One of these at each end hangs a finned cooling coil on the rear wall of a freezer chamber. Take the coil's centre as datum. Four 12 mm copper tubes pass through at 30 mm ahead and behind and 18 mm above and below, and are brazed in. The chamber wall is 140 mm behind, with M4 nuts 20 mm above and below centre, 16 mm inboard of the bracket's plane. A front cover lies 68.8 mm ahead and is held by one ST4.2 tapping screw at mid-height, 17 mm outboard. The fins end 10 mm inboard. Coil, cover and frost weigh about 5 kg, so each end carries 25 N, in meltwater and at -40 °C. Make 800 a year.

Wall and cover lie parallel, with the tubes crossing between them, so a Z-shaped sheet does the whole job. A flat web carries the tubes, a rear flange turns inboard to the wall, and a front flange turns outboard to the cover.

Stainless 304 stands the daily meltwater and takes the braze. At 1.52 mm thick and 62 mm high, the web sees 25 x 139 / (1.52 x 62² / 6) = 3.6 MPa where it meets the rear flange.

The tube holes are 12.3 mm, which leaves 0.15 mm all round for the braze to run into. The wall screws pass 4.5 mm holes, and the cover screw has a 3.2 mm pilot.

Every hole is symmetrical about mid-height. The same piece turned over therefore fits the other end of the coil, and the shop keeps one program and one bending set-up for all 800.

The model, in CadQuery:

```python
"""Coil bracket for the coil's right end.

The origin is in the middle of the web, 246 mm outboard of the coil's centre; x runs outboard, y to the rear and z up.
"""

import cadquery as cq

SKIN = 1.52
STAINLESS = 1.21
PILOT = 3.2
CHAMBER_REAR = 610
COIL_HALF, COIL_Y, COIL_Z, COIL_TUBE, COIL_GAP = 246, 470, 967, 12, 36
HAIRPINS = (COIL_Y - 30, COIL_Y + 30)
COVER_Y = 400
COVER_HALF = 272
COVER_SCREWS = [(s * 263, COIL_Z) for s in (-1, 1)]
COIL_SCREWS = [(s * (COIL_HALF - 16), COIL_Z + d) for s in (-1, 1) for d in (-20, 20)]


def about(centre, points):
    return [(u - centre[0], v - centre[1]) for u, v in points]


def corners(*points):
    """Selector for the upright edges through the points."""
    first, second = [cq.selectors.NearestToPointSelector((x, y, 0)) for x, y in points]
    return first + second


h = SKIN / 2
front, rear = COVER_Y + STAINLESS + h - COIL_Y, CHAMBER_REAR - h - COIL_Y
flange = COVER_HALF - COIL_HALF

bracket = (
    cq.Workplane("XY")
    .polyline([
        (flange, front - h),
        (-h, front - h),
        (-h, rear - h),
        (-26, rear - h),
        (-26, rear + h),
        (h, rear + h),
        (h, front + h),
        (flange, front + h),
    ])
    .close()
    .extrude(31, both=True)
)

# Bends: the inner radius is one thickness
bracket = bracket.edges("|Z").edges(corners((h, front + h), (-h, rear - h))).fillet(SKIN)
bracket = bracket.edges("|Z").edges(corners((-h, front - h), (h, rear + h))).fillet(2 * SKIN)

bracket = (
    bracket
    .copyWorkplane(cq.Workplane("YZ", origin=(h, 0, 0)))
    .pushPoints([(y - COIL_Y, s * COIL_GAP / 2) for y in HAIRPINS for s in (-1, 1)])
    .hole(COIL_TUBE + 0.3, SKIN)
    .copyWorkplane(cq.Workplane("XZ", origin=(0, rear - h, 0)))
    .pushPoints(about((COIL_HALF, COIL_Z), COIL_SCREWS[2:]))
    .hole(4.5, SKIN)
    .copyWorkplane(cq.Workplane("XZ", origin=(0, front - h, 0)))
    .pushPoints(about((COIL_HALF, COIL_Z), COVER_SCREWS[1:]))
    .hole(PILOT, SKIN)
)

result = bracket
```
